A brake coil needs a former that is wound on a machine and then cast into a steel body. The coil has 1,310 turns of copper wire, 0.236 mm bare, with a wrap of tape outside.

The body's ring groove measures 25 mm inside, 43 mm outside and 16.5 mm deep, with a 0.5 mm radius in the corners of its floor. Resin is poured to 0.4 mm below its mouth and must cover everything. Both ends of the winding leave at the mouth on one side, towards a lead slot; the inner end must not be crushed under the turns above it. The winding may reach about 111 °C. Quantity: 30,000 a year.

Every tenth of a millimetre in wall costs copper, so the walls are 1.1 mm, injection moulded in PA6-GF30. Between core and tape there is room of 6.8 × 13.5 = 92 mm² for 57 mm² of bare copper.

The bobbin is 42.4 mm across, 0.3 mm clear of the groove all round, and its bore is 25.4 mm at the tight end. At 15.7 mm long, it would leave 0.4 mm of resin over its upper cheek. But its sharp lower rim rides up on the radius at the groove's floor, by 0.04 mm when centred and by up to 0.2 mm when pushed to one side, so the cover is 0.36 mm, and 0.2 mm at worst. The part as drawn still lacks the cure: a 0.5 mm chamfer on the lower cheek's two edges, at the rim and at the bore, which clears the radius and brings back the 0.4 mm.

Two slides form the winding's room, and the cheeks taper 1° to free them. The bore has 0.6° for the core. The corners at the core are rounded.

A 1.2 mm slot in one cheek runs from the rim almost to the core, so the winding's start leaves without crossing the turns. Opposite it, a 0.5 mm flat on the rims takes the gate; its vestige then has 0.8 mm to the groove's wall.

The part in CadQuery (millimetres):

```python
"""Bobbin."""

from math import radians, tan
import cadquery as cq

BOBBIN_ID, BOBBIN_OD, BOBBIN_L, BOBBIN_WALL = 25.4, 42.4, 15.7, 1.1
BORE_DRAFT, CHEEK_DRAFT, START_SLOT = 0.6, 1, 1.2  # the winding's start leaves through a slot in the cheek
GATE_FLAT = 0.5  # on the cheeks' rims, keeps the gate's vestige off the groove's wall


def spool():
    core, rim = BOBBIN_ID / 2 + BOBBIN_WALL, BOBBIN_OD / 2
    cheek = BOBBIN_WALL - (rim - core) * tan(radians(CHEEK_DRAFT))
    bobbin = (
        cq.Workplane("XZ")
        .polyline([
            (BOBBIN_ID / 2 + BOBBIN_L * tan(radians(BORE_DRAFT)), 0), (rim, 0), (rim, cheek), (core, BOBBIN_WALL), (core, BOBBIN_L - BOBBIN_WALL),
            (rim, BOBBIN_L - cheek), (rim, BOBBIN_L), (BOBBIN_ID / 2, BOBBIN_L),
        ])
        .close()
        .revolve(360, (0, 0, 0), (0, 1, 0))
        .edges(cq.selectors.RadiusNthSelector(2))
        .fillet(BOBBIN_WALL / 2)
    )
    flat = (
        cq.Workplane("XZ", origin=(0, rim - GATE_FLAT, 0))
        .rect(2 * BOBBIN_OD, 4 * BOBBIN_L)
        .extrude(-BOBBIN_OD)
    )
    return bobbin.cut(flat)


slot_reach = BOBBIN_OD / 2 - (BOBBIN_ID / 2 + 1.5 * BOBBIN_WALL + START_SLOT / 2)
start_slot = (
    cq.Workplane("XY", origin=(0, -BOBBIN_OD / 2, BOBBIN_L))
    .slot2D(2 * slot_reach + START_SLOT, START_SLOT, 90)
    .extrude(-2 * BOBBIN_WALL)
)

result = spool().cut(start_slot)
```
